Inside each floating drum of a pipe crawler a gearmotor must stay dry at 10 m depth. Your part is the turning housing round it, 200 a year. It also passes the motor's 10 N m peak torque from one end to the other, and the motor's heat to the outside.

It is closed by a hub at each end, with shoulders 485 mm apart. From each shoulder inward the hub's spigot is 48.14 mm across for 7.5 mm, then 47.34 mm up to 15 mm. The second step carries an O-ring, 11.5 mm from the shoulder, that stands out to 48.1 mm when free. Four radial M3 threads lie 4 mm from the shoulder.

The fixed parts inside are 46 mm across. Outside, two cooling discs with 50.1 mm bores are slid along it.

Drawn 6061 tube, 50 x 1.5 mm, fits between the 46 mm parts inside and the discs outside. It leaves the motor's heat only 0.5 mm of air to cross. Stock tube can be over 50.1 mm across somewhere, though, and then the discs won't slide on. So each tube must pass through a 50.05 mm ring before it is anodised, and a tight one is centreless ground to 49.95 mm. Otherwise only its ends are machined: faced to 485 mm and bored. It is then drilled in a jig and anodised.

The O-ring must not be cut by the screw holes as it goes in. So the mouth is bored to 48.2 mm for 7.7 mm, wider than the free ring, and the holes lie in that part. A 20 degree cone then squeezes the ring into a 47.4 mm seat.

That leaves 0.9 mm of wall at the screws. At 10 N m each of the four carries about 100 N, or 38 MPa on the hole's edge. Collapse is far off: 2E/(1-ν²) x (1.5/50)³ is about 4 MPa, against 0.1 at 10 m.

The part in build123d (millimetres):

```python
"""Outer tube. Keeps the drive dry, and takes the torque back to the rear hub. Each O-ring passes the screw holes in the wider mouth, and is squeezed by a 20 degree cone"""

from math import cos, radians, sin, tan
from build123d import *

CLEAR = {2: 2.4, 2.5: 2.9, 3: 3.4, 4: 4.5, 5: 5.5}
DRUM_END = 311
HUB_COLLAR = 6
TUBE_D, TUBE_WALL, TUBE_SEAT, TUBE_MOUTH, TUBE_SCREW, TUBE_STEP, TUBE_SPIGOT = 50, 1.5, 47.4, 48.2, 4, 7.5, 15
DRIVE_AT = -180
TUBE_L = DRUM_END - HUB_COLLAR - DRIVE_AT


def at(x, y, z, up=(0, 0, 1), across=None):
    """A place whose z points along up."""
    return Location(Plane((x, y, z), x_dir=across, z_dir=up))


def radial(angles, r, z):
    """Places on a cylinder about z that look outward."""
    return [at(r * cos(radians(a)), r * sin(radians(a)), z, (cos(radians(a)), sin(radians(a)), 0), (0, 0, 1)) for a in angles]


def outline(points):
    """A face from its corners (x, y); a third number rounds the corner, or chamfers it if negative."""
    edges, ends = [], []
    for k, p in enumerate(points):
        here, size = Vector(*p[:2]), p[2] if len(p) > 2 else 0
        a, b = ((Vector(*q[:2]) - here).normalized() for q in (points[k - 1], points[(k + 1) % len(points)]))
        half = radians(a.get_angle(b)) / 2
        back = size / tan(half) if size > 0 else -size
        ends.append((here + a * back, here + b * back))
        if size > 0:
            edges.append(Edge.make_three_point_arc(ends[-1][0], here + (a + b).normalized() * (size / sin(half) - size), ends[-1][1]))
        elif size < 0:
            edges.append(Edge.make_line(*ends[-1]))
    edges += [Edge.make_line(p[1], q[0]) for p, q in zip(ends, ends[1:] + ends[:1]) if (p[1] - q[0]).length > 1e-6]
    face = Face(Wire(edges))
    return face if face.normal_at().Z > 0 else -face


def half_section(points):
    """The section (radius, z) of a round piece, to revolve about z."""
    return Plane.XZ * outline(points)


def hole(places, steps):
    """Cuts a hole whose wall is given as (radius, z) from the mouth down."""
    tool = Solid.revolve(half_section([(0, 1), (steps[0][0], 1), *steps[1:], *([(0, steps[-1][1])] if steps[-1][0] else [])]), 360, Axis.Z)
    with Locations(*places):
        add(tool, mode=Mode.SUBTRACT)


def drilled(places, d, depth):
    hole(places, [(d / 2, 0), (d / 2, -depth)])


QUARTERS = (0, 90, 180, 270)


def from_far_end(wall, length):
    return [(p[0], length - p[1], *p[2:]) for p in reversed(wall)]


OUTER_TUBE_SCREWS = [p for z in (TUBE_SCREW, TUBE_L - TUBE_SCREW) for p in radial(QUARTERS, TUBE_D / 2, z)]

cone = (TUBE_MOUTH - TUBE_SEAT) / 2 / tan(radians(20))
end = [(TUBE_D / 2 - TUBE_WALL, TUBE_SPIGOT + 2), (TUBE_SEAT / 2, TUBE_SPIGOT + 1), (TUBE_SEAT / 2, TUBE_STEP + 0.2 + cone), (TUBE_MOUTH / 2, TUBE_STEP + 0.2), (TUBE_MOUTH / 2, 0, -0.3), (TUBE_D / 2, 0)]
with BuildPart() as tube:
    revolve(half_section(end + from_far_end(end, TUBE_L)), Axis.Z)
    drilled(OUTER_TUBE_SCREWS, CLEAR[3], 2 * TUBE_WALL)

result = tube.part
```
